- Retains a rotor blade's thrust bearing on the end of its shaft: all the blade's pull passes through it.
- Datum: the shaft's end face. The shaft is 10 mm across and tapped M6; the screw's head is 10 mm across and 6 mm high.
- The bearing's 10 mm bore fits the shaft, and its outer face is level with the shaft's end. The ring there is 23.7 mm across.
- Pull: 5.4 kN at full rotor speed, steady, with flight loads on top.
- A housing with a 24.2 mm bore turns back and forth round it and mustn't be touched.
- The blade's root begins 13 mm beyond the shaft's end.
- Failure loses the blade. 200 a year.

The bearing pushes outward on a ring that the screw's head doesn't cover, so this washer works in bending and a standard soft one won't do. I turn it from 42CrMo4, quenched and tempered.

An 18 mm outside covers the bearing's ring from 10 to 18 mm. That's 176 mm², or 31 MPa, and it stays 3 mm clear of the housing all round.

Thickness follows from bending. The bearing's balls press on a circle of about 17 mm and the head supports the washer at 10, a lever of 3.5 mm. Spread round the head's edge, that's 5,400 × 3.5 / (π × 10) = 602 N mm per millimetre, and 3 mm of steel sees about 400 MPa. The tempered steel yields at about 750, which leaves room for the flight loads. At 2 mm it would see about 900 and yield.

With the head on top the stack is 9 mm high, which leaves 4 mm to the blade's root. The 6.2 mm bore keeps the washer close to centre. The fillet under an M6 cap screw's head can reach out to 6.8 mm, though, and a sharp edge would bite into the screw where it's stressed most. So the bore has a 0.5 mm chamfer, 7.2 mm across at the face. It's on both ends, so that the washer can go on either way round.

The model, in build123d:

```python
"""Spindle washer."""

import functools
from build123d import *

def turned(profile, axis=Axis.Z):
    """Revolves a profile of (diameter, position) corners."""
    corners = [Vector(d / 2, 0, s) if axis == Axis.Z else Vector(s, d / 2, 0) for d, s in profile]
    revolve(Face(Wire.make_polygon(corners)), axis)


def ring_profile(bore, outside, long, start=0):
    return [(bore, start), (outside, start), (outside, start + long), (bore, start + long)]


def turned_piece(profile):
    with BuildPart() as piece:
        turned(profile)
    return piece.part


SPINDLE_WASHER = 3
# The bore's chamfers clear the fillet under the screw's head
SPINDLE_WASHER_PROFILE = [(6.2, 0.5), *ring_profile(7.2, 18, SPINDLE_WASHER), (6.2, SPINDLE_WASHER - 0.5)]


@functools.cache
def make_spindle_washer():
    return turned_piece(SPINDLE_WASHER_PROFILE)


result = make_spindle_washer()
```
